Two 25 × 47 × 12 ball bearings carry a rocking shaft in a rover's chassis, with 44 mm between their facing sides. Their inner rings are 32 mm across outside. A locknut clamps both inner rings on the shaft, and this part must hold them apart.

A separate sleeve, 42 mm bore and also 44 mm long, already spaces the outer rings. It is 46.8 mm across outside and lies in the bearings' 47 mm housing bore, so it can sit 0.1 mm off the axis. It stands still while the shaft and your part rock 16 degrees each way.

Assembly is the difficulty. Both bearings and everything between them are in place before the 25 mm shaft is pressed through, with a 1 mm chamfer on its end, and nobody can reach inside to line things up. The space is closed and clean. Three a year are needed.

A plain tube would keep the rings apart, but before the shaft arrives it would drop to the bottom of the 42 mm sleeve, and the shaft would hit its end face. So I give it a collar at mid-length, 41.4 mm across and 8 mm wide. It can sit only 0.3 mm off the sleeve's centre, and so 0.4 mm off the axis with the sleeve's own 0.1 mm, which the shaft's 1 mm chamfer and the bore's own 0.5 mm lead-in pick up. The same 0.3 mm keeps it from rubbing once the shaft has centred it: the sleeve's play and the part's own on the shaft take 0.1 mm each at worst, and 0.1 mm is left.

The rest is a tube 44 mm long, matching the outer sleeve. Its bore is 25.2 mm, so only the bearings need a press fit. The ends are 30 mm across, so they bear on the inner rings and stay off the seals.

It is turned in one piece from 6061-T6 bar; it only carries clamping pressure.

CAD program (FreeCAD, mm):

```python
"""Pivot inner spacer. Its collar lies in the outer spacer and keeps it within 0.4 of the axis until the shaft comes."""

import FreeCAD as App
import Part
from FreeCAD import Vector

LEAD_IN = 0.5
PIVOT_BEARING = (25, 47, 12)
PIVOT_SPAN = 56


def section(steps):
    """Half section for a revolve, through (diameter, z) or (diameter, z, chamfer)."""
    corners = [Vector(p[0] / 2, 0, p[1]) for p in steps]
    points = []
    for i, p in enumerate(steps):
        corner = corners[i]
        if len(p) > 2:
            for other in (corners[i - 1], corners[(i + 1) % len(corners)]):
                points.append(corner + (other - corner).normalize() * p[2])
        else:
            points.append(corner)
    return Part.Face(Part.makePolygon(points + points[:1]))


def span(size, middle=0):
    return middle - size / 2, middle + size / 2


def turned(steps):
    return section(steps).revolve(Vector(0, 0, 0), Vector(0, 0, 1), 360)


PIVOT_GAP, PIVOT_SLEEVE = PIVOT_SPAN - PIVOT_BEARING[2], 42

bore, end, collar, (a, b) = PIVOT_BEARING[0] + 0.2, 30, PIVOT_SLEEVE - 0.6, span(8, PIVOT_GAP / 2)

result = turned([(bore, 0, LEAD_IN), (end, 0, 0.3), (end, a), (collar, a, LEAD_IN), (collar, b, LEAD_IN), (end, b), (end, PIVOT_GAP, 0.3), (bore, PIVOT_GAP, LEAD_IN)])
Part.show(result)
```
